Between the first two blade rows of a turbopump's rotor sits a ring of fixed blades that passes the gas downward. The rotor is one piece and already in place, so the ring comes as two equal halves that slide in from the sides. Design the half.

Heights are from the spacer ring it rests on, a flat face from Ø314 to Ø324. A second spacer, cut to suit your rim, presses down on it with about 90 kN over the full circle. That spacer has a bore of Ø314 and a lip of Ø324.1 around the rim.

The rotor row below ends at -1.5 and the row above begins at +15.5. The hub between them is Ø132. The rotor turns clockwise from above at 22,020 rpm, its blades' upper edges leading, at 27 to 45° to the horizontal. It may drop 0.2 mm and reach 110 °C. The gas is corrosive. Two per pump make 800 a year.

The half fills a 17 mm space between moving rows. At 14 mm high it keeps 1.5 mm from each, well over the 0.2 mm drop, and its Ø136 bore clears the hub by 2 mm.

The blades stand at 35°, leaning against the rotor's. Pressing them up from sheet would be cheaper, but a blade 14 mm high at 35° is 14 / sin 35° = 24 mm long, and near the hub there are only 17.6 mm of sheet per blade. So I turn a 6061-T6 disc, halve it and mill thirteen slanted slots, leaving blades 1.5 mm thick. The slots are narrowest at the hub, 8.7 mm, and their 4 mm corners suit an 8 mm cutter. Alone, these thirteen would leave a solid wedge up to 11 mm wide at each end of the half, which would cover 8.5 mm of the mouth of the other half's end slot, 15 mm wide at the hub. So I cut one more such slot beyond each end, 13.85° on from the last, which leaves half a blade there.

A 5 mm inner ring and an outer ring of up to 4.7 mm tie the blades together. The rim is 3 mm thick and Ø323.4. The spacers pinch it with 90,000 / 4,706 = 19 MPa. Each half stops 0.1 mm short of the middle, so the two never hold each other apart.

A corrosive gas can pit bare aluminium until it sheds flakes onto the rotor. So the half is electroless nickel plated all over, 0.02 mm thick, after milling. That makes it 14.04 mm high, and its rim 3.04 mm thick and Ø323.44; 1.46 mm stays free to the row above, and 0.16 mm between the halves.

The part in build123d (millimetres):

```python
"""First stator, drawn without its 0.02 of nickel plating."""

from math import radians, sin, tan
from build123d import *

STATORS = [(14, 13, 35, 68, 4), (12, 14, 30, 86, 4)]
TIP_R = 155
STATOR_R, STATOR_RIM, STATOR_HUB, STATOR_BLADE = 161.7, 3, 5, 1.5
SPLIT = 0.1  # each half stops short of the middle
SPACER_IN = 157


def turned(*points, mode=Mode.ADD):
    """Revolves an outline of (radius, z) or (radius, z, fillet) about z."""
    with BuildSketch(Plane.XZ) as outline:
        Polygon(*[p[:2] for p in points], align=None)
        for r, z, radius in (p for p in points if len(p) == 3):
            fillet(outline.vertices().sort_by_distance((r, z, 0))[0], radius)
    revolve(outline.sketch, Axis.Z, mode=mode)


def band(r0, r1, z0, z1, mode=Mode.ADD):
    turned((r0, z0), (r1, z0), (r1, z1), (r0, z1), mode=mode)


def stator_ring(stage):
    height, _, _, bore_r, _ = STATORS[stage]
    with BuildPart() as piece:
        band(bore_r, SPACER_IN - 0.3, 0, height)
        band(bore_r, STATOR_R, 0, STATOR_RIM)
    return piece.part


def stator_gaps(stage):
    """The slanted slots between the blades, and one beyond each end: their planes, and their corners in those planes."""
    height, count, angle, bore_r, _ = STATORS[stage]
    planes = [Plane(Rot(Z=(k + 0.5) * 180 / count) * Pos(Z=height / 2) * Rot(X=angle - 90)) for k in range(-1, count + 1)]
    side = [(r, r * tan(radians(90 / count)) * sin(radians(angle)) - STATOR_BLADE / 2) for r in (bore_r + STATOR_HUB, TIP_R - 3)]
    return planes, [(r, -half) for r, half in side] + side[::-1]


stage = 0

planes, corners = stator_gaps(stage)
with BuildPart() as piece:
    add(stator_ring(stage))
    split(bisect_by=Plane.ZX.offset(SPLIT))
    with BuildSketch(*planes) as gap:
        Polygon(*corners, align=None)
        fillet(gap.vertices(), STATORS[stage][4])
    extrude(amount=35, both=True, mode=Mode.SUBTRACT)

result = piece.part
```
